This part ties a cleaning robot's posts together at the top and carries the upper covers and lid hinges. 1,500 a year.

Datum: front posts (x rearward), centreline (y right), post tops (z up), in mm.

- Posts, M6: x 0 and 250, y ±204.
- Two tanks lift out upward through it: x −77 to 271, y ±191.
- Cover screws, 3.9 mm, through upright faces: face x −118, y ±176, z −71 and −31; face x 293, y ±150, z −31; faces y ±219, x 40 and 180, z −33.
- Rubber catches for 9 mm holes, 40 N each: faces y ±219, x −35 and 215, z −108.
- Hold-down rails, M4 from above: x 35 and 215, y ±204.
- Lid hinges, 6 N m together: M4 at x −98, y ±40 and ±80, into nuts in a flange directly below.
- Loudspeaker, M4 from above: x −83 and −61, y −204.
- Lid cables, through a rubber grommet for a 14 mm hole: x −95, y 115.
- Damp air.

All these points lie round a large opening, at several heights and facing four ways. One laser-cut sheet with bent tabs reaches them without brackets, and at this volume needs no press tool. I use 3 mm S235, zinc plated against the damp.

The opening is 353 × 392 mm, which leaves 2.5 mm at the tanks' ends and 5 mm at their sides. Only 16 mm of flat sheet remains along each side, so the post holes sit in the middle of that strip.

Twelve tabs bend down to the covers: two in front, two behind and four on each side. The longest reach 118 mm below the frame for the rubber catches. They are 26 mm wide and have plain 9 mm holes.

The front strip is 31.5 mm wide. The hinge screws clamp it to the flange below, so the thin strip doesn't take the lid's moment alone. Rail screws go into pressed-in M4 nuts, because 3 mm of sheet gives too little thread.

The part in FreeCAD (millimetres):

```python
"""Top frame. Here the front posts stand at x = -110 and the post tops at z = 633; y is as in the brief."""

import math
import FreeCAD as App
import Part
from FreeCAD import Vector

HINGE_X = -194
HINGE_Y = 60
FRAME_T = 3
FRAME_Z = 633
FRAME_TOP = FRAME_Z + FRAME_T
CLINCH = {3: 4.2, 4: 5.4, 5: 6.4, 6: 8.7}  # holes for self-clinching nuts
CATCH_D = 9
POSTS = [(x, s * 204) for x in (-110, 140) for s in (-1, 1)]
FRAME_TAB = dict(front=-228, side=219, rear=183)
VISOR_BOSSES = [(s * 176, z) for s in (-1, 1) for z in (562, 602)]
REAR_BAND_BOSSES = [(s * 150, 602) for s in (-1, 1)]
PANEL_XS = (-145, 105)
PANEL_HIGH_Z = 525
BAND_BOSSES = [(-70, 600), (70, 600)]
RAIL_HOLES = [(-75, 204), (105, 204)]
SPEAKER_X, SPEAKER_Y = -182, -204
SPEAKER_HOLES = [(SPEAKER_X - 11, SPEAKER_Y), (SPEAKER_X + 11, SPEAKER_Y)]
TANK_L = 172
TANK_W = 382
CLEAN_X, WASTE_X = -101, 75
X, Y, Z = Vector(1, 0, 0), Vector(0, 1, 0), Vector(0, 0, 1)
AXES = {"x": X, "y": Y, "z": Z}


def spot(axis, u, v, w):
    return Vector(*{"x": (w, u, v), "y": (u, w, v), "z": (u, v, w)}[axis])


def box(u0, u1, v0, v1, r, a, b):
    """A level plate from a to b with rounded corners."""
    plate = Part.makeBox(u1 - u0, v1 - v0, b - a, Vector(u0, v0, a))
    return plate.makeFillet(r, [e for e in plate.Edges if e.BoundBox.ZLength > (b - a) / 2])


def holes(axis, places, d, a, b):
    """Cylinders from a to b, to be cut away."""
    return [Part.makeCylinder(d / 2, b - a, spot(axis, u, v, a), AXES[axis]) for u, v in places]


def tab(axis, face, middle, width, z, t, end):
    """A tab of a level plate (underside at z), bent down to end; its outer face stands at face on that axis."""
    way = math.copysign(1, face)
    across = "y" if axis == "x" else "x"

    def at(back, height):
        return spot(across, face - way * back, height, middle - width / 2)

    # the inside radius of the bend is one thickness
    k = math.sqrt(0.5)
    outer = Part.Arc(at(2 * t, z + t), at(2 * t - 2 * t * k, z - t + 2 * t * k), at(0, z - t))
    inner = Part.Arc(at(t, z - t), at(2 * t - t * k, z - t + t * k), at(2 * t, z))
    wire = Part.Wire([
        Part.LineSegment(at(12, z + t), at(2 * t, z + t)).toShape(),
        outer.toShape(),
        Part.LineSegment(at(0, z - t), at(0, end)).toShape(),
        Part.LineSegment(at(0, end), at(t, end)).toShape(),
        Part.LineSegment(at(t, end), at(t, z - t)).toShape(),
        inner.toShape(),
        Part.LineSegment(at(2 * t, z), at(12, z)).toShape(),
        Part.LineSegment(at(12, z), at(12, z + t)).toShape(),
    ])
    return Part.Face(wire).extrude(AXES[across] * width)


RAIL_FEET = [(x, s * y) for x, y in RAIL_HOLES for s in (-1, 1)]
HINGE_FEET = [(HINGE_X - 14, s * HINGE_Y + dy) for s in (-1, 1) for dy in (-20, 20)]
FRAME_WAY = (-205, 115)

through = (FRAME_Z, FRAME_TOP)
plate = box(FRAME_TAB["front"] + 7, FRAME_TAB["rear"] - 7, 7 - FRAME_TAB["side"], FRAME_TAB["side"] - 7, 24, *through)
tabs = []
for s in (-1, 1):
    tabs.append(tab("x", FRAME_TAB["front"], s * VISOR_BOSSES[-1][0], 22, FRAME_Z, FRAME_T, VISOR_BOSSES[0][1] - 10))
    tabs.append(tab("x", FRAME_TAB["rear"], s * REAR_BAND_BOSSES[-1][0], 24, FRAME_Z, FRAME_T, REAR_BAND_BOSSES[0][1] - 10))
    for x, z in BAND_BOSSES + [(x, PANEL_HIGH_Z) for x in PANEL_XS]:
        tabs.append(tab("y", s * FRAME_TAB["side"], x, 26, FRAME_Z, FRAME_T, z - 10))
frame = plate.multiFuse(tabs).removeSplitter()

cuts = holes("x", VISOR_BOSSES, 4.5, FRAME_TAB["front"], 0)
cuts += holes("x", REAR_BAND_BOSSES, 4.5, 0, FRAME_TAB["rear"])
for places, d in ((BAND_BOSSES, 4.5), ([(x, PANEL_HIGH_Z) for x in PANEL_XS], CATCH_D)):
    cuts += holes("y", places, d, -FRAME_TAB["side"], FRAME_TAB["side"])
for places, d in ((POSTS, 6.6), (RAIL_FEET, CLINCH[4]), (HINGE_FEET + SPEAKER_HOLES, 4.5), ([FRAME_WAY], 14)):
    cuts += holes("z", places, d, *through)

frame = frame.cut(box(CLEAN_X - TANK_L / 2 - 2.5, WASTE_X + TANK_L / 2 + 2.5, -TANK_W / 2 - 5, TANK_W / 2 + 5, 20, *through))
result = frame.cut(cuts).removeSplitter()
Part.show(result)
```
